When a lathe's drawbar pushes to open the chuck, the M20 draw bolt's head must drive the plunger forward through this part, which also stops the bolt from turning loose. Taking the plunger's front face as datum, its nose is threaded M33 x 1.5 to 12 mm deep, and the bolt's head lies with its top 10 mm deep; the head is 30 mm across with a 2 mm chamfer, and its 17 mm hexagon key must still reach it with this part in place. The push is up to 38 kN, with the plunger fully forward the plug in the chuck's cover is only 3 mm in front of the nose, and the yearly need is 300.

The part has to push on the bolt's head and yet let the bolt's key through, so it is a threaded ring. It is turned from tempered 42CrMo4, which stands the pressure without further hardening, and blackened.

At 10 mm high it ends flush with the nose when tight on the head. With 1 mm chamfers at both ends, 8 mm of full thread takes the push.

A 22 mm hexagon runs right through. It turns the ring, can be broached in one pass, and clears the 17 mm key, which is 19.6 mm across its corners. The hexagon can't be much larger: inside the 26 mm flat of the chamfered head it leaves about 112 mm² of contact, so the push gives 38,000 / 112 = 340 MPa.

CAD program (build123d, mm):

```python
"""Lock ring. Screwed down on the draw bolt's head, it takes the push and locks the bolt; the bolt's key passes through it.

z runs forward from the bolt's head (0) to the plunger's front face (10).
"""

from build123d import *

RIM_CHAMFER = 1
RING_THREAD = 33
RING_H = 10
RING_KEY = 22
UP = (Align.CENTER, Align.CENTER, Align.MIN)


def make_pin(d, length, edge):
    with BuildPart() as pin:
        Cylinder(d / 2, length, align=UP)
        chamfer(pin.edges().filter_by(GeomType.CIRCLE), edge)
    return pin.part


def hexagon(af, z0, z1):
    with BuildPart() as prism:
        with BuildSketch(Plane.XY.offset(z0)):
            RegularPolygon(af / 2, 6, major_radius=False)
        extrude(amount=z1 - z0)
    return prism.part


with BuildPart() as ring:
    add(make_pin(RING_THREAD, RING_H, RIM_CHAMFER))
    add(hexagon(RING_KEY, 0, RING_H), mode=Mode.SUBTRACT)

result = ring.part
```
